Seven contacts slide into the back of a car charger's socket, already crimped on their leads. This part keeps them there when a plug is pushed in with 80 N. Datum: centre of the socket's flat rear face, x across, y up, in mm.

Power contacts are at (0, 0), (±16, 0) and (±8, −13.9): shoulder 9 across, flush with the face, then a tail 5.5 across running back 10. Pilots are at (±8, 11.2): shoulder 6, tail 2.2, running back 8. The socket's rear outline is a circle of radius 28 with a flat at y 21, plus screw bosses at x ±34.2 for 2.9 screws. Two ribs of the case support the part from behind at x ±18, y −19.

It also carries two temperature probes, 3 across and 6 long, which must sense the live contacts yet stay insulated from them. 400 V, flame-retardant, up to 85 °C. 100,000 a year.

A flat plate 2.5 mm thick does the holding. Its holes clear the tails by about 0.2 mm a side, so a 9 mm shoulder bears on a ring about 1.5 mm wide. The holes are closed, as the plate is threaded over the leads before it is screwed on through two ears. The plate fills the socket's outline, which gives the case's ribs a face to push on.

Collars 3 mm high round each tail lengthen the path along the surface between poles. The probes sit at (±13, −7.5), 8.1 mm from the axes of two live contacts each, in blind bores that leave 1.2 mm of plastic in front of them.

Glass-filled, flame-retardant PA6 has only about half its dry room-temperature stiffness left at 85 °C, so the plate relies on the case's ribs behind it. Everything draws in one direction, so the mould needs no slides.

The model, in CadQuery:

```python
"""Sleeve retainer."""

from math import radians, tan
import cadquery as cq

WALL = 2.5
DRAFT = 1
RIB_DRAFT = 0.6
CLEAR_29 = 3.2
POLES = ["PE", "N", "L1", "L2", "L3"]
EARTH_LEAD = 2.5
WELL_R = 25.9
WELL_FLAT = 18.9
POWER_WAYS = {"PE": (0, 0), "N": (16, 0), "L1": (-16, 0), "L2": (-8, -13.9), "L3": (8, -13.9)}
PILOT_WAYS = {"CP": (8, 11.2), "PP": (-8, 11.2)}  # looking into the mouth: PP CP / L1 PE N / L2 L3
WAYS = POWER_WAYS | PILOT_WAYS
POWER_SLEEVE = dict(length=25.5, tube=13.8, pin=6, mouth=5.7, body=7.6, seal=7, tail=5.5, wire=3.5, tail_l=10)
EARTH_SLEEVE = POWER_SLEEVE | dict(length=POWER_SLEEVE["length"] + EARTH_LEAD)  # earth makes first, the pilots last
PILOT_SLEEVE = dict(length=23, tube=9.3, pin=3, mouth=2.8, body=5.2, seal=4, tail=2.2, wire=1, tail_l=8)
SLEEVES = {way: EARTH_SLEEVE if way == "PE" else POWER_SLEEVE if way in POLES else PILOT_SLEEVE for way in WAYS}
PROBES = [(-13, -7.5), (13, -7.5)]
PROBE_D = 3
BARREL = 2.4
EAR_X = 34.2
SOCKET_EARS = [(-EAR_X, 0), (EAR_X, 0)]


def rear(z):
    """A sketch plane that faces backwards, away from the socket."""
    return cq.Workplane(cq.Plane(origin=(0, 0, z), xDir=(-1, 0, 0), normal=(0, 0, -1)))


def post(points, d, z0, z1):
    """Drafted bosses or cored holes, d across at z0 and narrowing toward z1."""
    height = abs(z1 - z0)
    tip = d / 2 - height * tan(radians(RIB_DRAFT))
    way = cq.Vector(0, 0, 1 if z1 > z0 else -1)
    return cq.Workplane("XY").newObject(
        [cq.Solid.makeCone(d / 2, tip, height, cq.Vector(x, y, z0), way) for x, y in points]
    )


def bore(points, d, z0, z1):
    return cq.Workplane("XY", origin=(0, 0, z0)).pushPoints(points).circle(d / 2).extrude(z1 - z0)


def dee(more):
    """A drafted plate in the outline of the Type 2 well, larger all round by so much."""
    r = WELL_R + more
    flat = rear(0).center(0, WELL_FLAT + more - r).rect(4 * r, 2 * r).extrude(WALL, taper=DRAFT)
    return rear(0).circle(r).extrude(WALL, taper=DRAFT).intersect(flat)


ears = cq.Sketch().rect(2 * EAR_X + 9, 9).vertices().fillet(3)

retainer = (
    dee(BARREL - 0.2)
    .union(rear(0).placeSketch(ears).extrude(WALL, taper=DRAFT))
    .union(post(PROBES, PROBE_D + 5, -WALL, -WALL - 2.5))
)
for way, sleeve in SLEEVES.items():
    retainer = retainer.union(post([WAYS[way]], sleeve["tail"] + 3.6, -WALL, -WALL - 3))  # creepage collars
    retainer = retainer.cut(post([WAYS[way]], sleeve["tail"] + 0.5, -WALL - 3, 0))
retainer = retainer.cut(bore(PROBES, PROBE_D + 0.1, -WALL - 3, -1.2))
retainer = retainer.cut(bore(SOCKET_EARS, CLEAR_29, -WALL, 0))

result = retainer
```
